Each pedal arm of a home stepper ends in a steel sleeve that swings on a fixed 24 mm shaft. A bearing is needed at both ends of the sleeve, and one part should serve all four places.

- Sleeve: 38 mm outside, reamed to 33.5 mm, 71 mm long.
- Motion: swings of up to 41 degrees, 60 a minute, in dry rooms.
- Worst load: 3.1 kN radial, with 0.8 kN axial towards the post.
- The part also locates the arm endwise, with about 0.5 mm of play at each end. Measured outward from the sleeve's end:
  - on the post side, a collar 38 mm across has its rim at 2.5 mm and a recess 30.6 mm across with its floor at 4.5 mm;
  - on the outer side, a steel washer lies at 4.5 mm, and a cap's rim starts at 2.5 mm and leaves 31.3 mm free inside.
- 200,000 a year, at a cost that excludes rolling bearings.

Slow swings at a few MPa suit a plain plastic bearing. I choose PA6, injection moulded in one piece with its thrust faces.

The bore is 24.25 mm, straight over 15 mm and flared by 0.1 mm towards both ends, so that each mould core draws out. The worst load gives 3,100 / (24 × 15) = 8.6 MPa, and 3.4 MPa on the end face.

The outside is 33.59 mm, a 0.09 mm press fit in the sleeve, straight for 7.5 mm and then tapered to lead in. Fourteen grooves, 2.2 mm deep, leave ribs that grip the sleeve; between them the wall is about 2.5 mm instead of 4.7, which sinks less. Pressing closes the bore a little and damp swells it, which is why the free play is 0.25 mm.

A flange 38 mm across and 2 mm thick bears on the sleeve's end. A 30 mm step stands 2 mm further out, fits the recess on one side and the cap on the other, and leaves 0.5 mm of play.

The model, in CadQuery:

```python
"""Pivot bush. The flange bears on the sleeve's end at z = 0, and ribs grip its reamed bore. The land on the axle is straight, half from each core."""

import math

import cadquery as cq

TUBE_D = 38
BAR_D = 24
BUSH_L = 18
FLANGE = 2
SLEEVE_BORE = 33.5
BUSH_RIBS = 14
GRIP = 7.5  # a moulded seat is straight for this length, and drafted beyond

bore, r, seat, middle = BAR_D / 2 + 0.125, TUBE_D / 2, SLEEVE_BORE / 2 + 0.045, BUSH_L / 2 - FLANGE
draft = BUSH_L * math.tan(math.radians(0.6))

bush = (
    cq.Workplane("XZ")
    .polyline([
        (bore + 0.1, -2 * FLANGE), (15, -2 * FLANGE), (15, -FLANGE), (r, -FLANGE), (r - 0.05, 0),
        (seat, 0), (seat, GRIP), (seat - 0.17, BUSH_L - 1), (seat - 0.6, BUSH_L),
        (bore + 0.1, BUSH_L), (bore, middle + GRIP), (bore, middle - GRIP),
    ])
    .close()
    .revolve(360, (0, 0, 0), (0, 1, 0))
)

# the gaps between the ribs widen towards the end of the bush
gap = (
    cq.Workplane("XY")
    .rect(4.4, 3.7)
    .workplane(offset=BUSH_L)
    .rect(4.4 + 2 * draft, 3.7 + 2 * draft)
    .loft(ruled=True)
    .val()
)
gaps = (
    cq.Workplane("XY")
    .polarArray(seat, 0, 360, BUSH_RIBS)
    .eachpoint(lambda loc: gap.moved(loc), combine=False)
)

for tool in gaps.vals():
    bush = bush.cut(cq.Workplane(obj=tool))

result = bush
```
